Close the top and the left side of a covered leg, where a beam enters from the left. Widths and depths count from the leg's middle, heights from the table.

The beam is ±90 mm deep, from 1,760 to 2,016 mm high. A belt passes 164 to 190 mm behind the middle, at 2,069 to 2,111 mm. Cables pass behind the beam. A wheel inside reaches 2,148 mm.

The existing covers end at 2,165 mm. The right one's inner face is at 180 mm, with screw holes at 2,148 mm, 20 mm in front and 170 mm behind. The rear one's inner face is 233 mm back, with screws 165 mm left at 1,808 and 2,088 mm. The front one is 300 mm wide at 185 mm forward and widens to the sides at 95 mm. Its left lap lies at −180 mm, with a screw 81 mm forward at 2,090 mm. A panel below ends at 1,757 mm.

It must lift off upwards for service. White, 40 a year.

Top and left side meet along one straight edge, so one folded sheet closes both and lifts off as one. I use 2 mm 5052, which bends without cracking, laser-cut and powder-coated white.

The top lies flush at 2,165 mm, 15 mm above the wheel. In front it runs on with bevelled corners, 3 mm behind the front cover's outer face. On the right a 30 mm lip turns down inside the outer cover and takes its two screws. On the left the side drops to 2,019 mm over the beam, and behind it to 1,759 mm, just above the panel. Its rear edge turns in by 30 mm along the inside of the rear cover, where the other two screws bite. A hole in the side's front edge reaches the front cover's lap.

The side's window is open below, so the lid lowers over the beam. It clears the beam's top by 3 mm. Behind the beam it runs on to 213 mm for the cables, and a slot there rises to 2,122 mm for the belt.

CAD program (CadQuery, mm):

```python
"""Drive leg lid."""

import cadquery as cq

AXIS_H = 62
SHELF_T = 12
BEAM_H = 256
BEAM_Z = 1888
BEAM_UNDER = BEAM_Z - BEAM_H / 2
LEG_FRONT, LEG_REAR, LEG_TOP = -185, 235, 2165  # covers: depths from the leg's middle, height from the table
DRIVE_HALF, DRIVE_FACE, DRIVE_BEVEL = 182, 150, 90
X_BELT_Y = 177
SHEET = 2
BEND_R = 3
SEAM = 0.5
TAPPING_HOLE, TAPPING_PILOT = 5, 3.3


def block(x, y, z):
    return cq.Workplane("XY", origin=(x[0], y[0], z[0])).box(x[1] - x[0], y[1] - y[0], z[1] - z[0], centered=False)


X_AXIS_Z = BEAM_H / 2 + SHELF_T + AXIS_H
DRIVE_LAP_Y = LEG_FRONT + DRIVE_BEVEL + 14
PANEL_TOP = BEAM_UNDER - 3
PANEL_REAR = LEG_REAR - SHEET - SEAM
DRIVE_SEAM = LEG_FRONT + DRIVE_BEVEL

inner, lip, zone = -DRIVE_HALF, DRIVE_HALF - SHEET, BEND_R + SHEET + 3
front, bottom = DRIVE_SEAM + 1, PANEL_TOP + 2

# The inner side of the leg's head, its top and the lip
hollow = (
    block((inner + SHEET, lip - SHEET), (front - 1, PANEL_REAR + 1), (bottom - 1, LEG_TOP - SHEET))
    .edges("|Y and >Z")
    .fillet(BEND_R)
)
lid = (
    block((inner, lip), (front, PANEL_REAR), (bottom, LEG_TOP))
    .edges("|Y and >Z")
    .fillet(BEND_R + SHEET)
    .cut(hollow)
    .cut(block((lip - zone, lip + 1), (front - 1, PANEL_REAR + 1), (bottom - 1, LEG_TOP - 30)))
)
for y in ((PANEL_REAR - 4, PANEL_REAR + 1), (front - 1, front + 24)):
    lid = lid.cut(block((lip - zone, lip + 1), y, (LEG_TOP - 31, LEG_TOP + 1)))

# Rear flange
flange = (bottom, LEG_TOP - 50)
lid = lid.cut(block((inner - 1, inner + SHEET), (LEG_REAR - SHEET - zone, LEG_REAR), (flange[0] - 1, flange[1] + 3)))
bend = (
    block((inner + SHEET, inner + 31), (LEG_REAR - 16, LEG_REAR - 2 * SHEET), (flange[0] - 1, flange[1] + 1))
    .edges("|Z and <X and >Y")
    .fillet(BEND_R)
)
lid = lid.union(
    block((inner, inner + 30), (LEG_REAR - 15, LEG_REAR - SHEET), flange)
    .edges("|Z and <X and >Y")
    .fillet(BEND_R + SHEET)
    .cut(bend)
)

# Opening for the beam
top, belt = BEAM_Z + BEAM_H / 2 + 3, (X_BELT_Y - 25, X_BELT_Y + 36)  # belt and cables pass
opening = (
    cq.Workplane("YZ", origin=(inner, 0, 0))
    .polyline([
        (DRIVE_SEAM, PANEL_TOP),
        (belt[1], PANEL_TOP),
        (belt[1], BEAM_Z + X_AXIS_Z + 32),
        (belt[0], BEAM_Z + X_AXIS_Z + 32),
        (belt[0], top),
        (DRIVE_SEAM, top),
    ])
    .close()
    .extrude(SHEET)
    .edges("|X")
    .filter(lambda e: e.Center().y > 0 and e.Center().z > PANEL_TOP + 1)
    .fillet(5)
)
lid = lid.cut(opening)

# Front of the top, between the bevels
inset = SHEET + 1
nose = (
    cq.Workplane("XY", origin=(0, 0, LEG_TOP - SHEET))
    .polyline([
        (DRIVE_FACE - inset, LEG_FRONT + inset),
        (DRIVE_HALF - 10, DRIVE_SEAM - 14),
        (DRIVE_HALF - 10, DRIVE_SEAM + 5),
        (10 - DRIVE_HALF, DRIVE_SEAM + 5),
        (10 - DRIVE_HALF, DRIVE_SEAM - 14),
        (inset - DRIVE_FACE, LEG_FRONT + inset),
    ])
    .close()
    .extrude(SHEET)
    .edges("|Z and <Y")
    .fillet(3)
)
lid = lid.union(nose)

# Holes for tapping screws: clear in the sheet under their heads, or pilots in a sheet that lies under another
canopy_pilots = (
    cq.Workplane("XZ", origin=(0, LEG_REAR - SHEET, 0))
    .pushPoints([(inner + 17, BEAM_Z + z) for z in (-80, 200)])
    .circle(TAPPING_PILOT / 2)
    .extrude(SHEET)
)
lap_hole = (
    cq.Workplane("YZ", origin=(inner, 0, 0))
    .center(DRIVE_LAP_Y, 2090)
    .circle(TAPPING_HOLE / 2)
    .extrude(SHEET)
)
lip_pilots = (
    cq.Workplane("YZ", origin=(lip - SHEET, 0, 0))
    .pushPoints([(y, LEG_TOP - 17) for y in (-20, 170)])
    .circle(TAPPING_PILOT / 2)
    .extrude(SHEET)
)

result = lid.cut(canopy_pilots).cut(lap_hole).cut(lip_pilots)
```
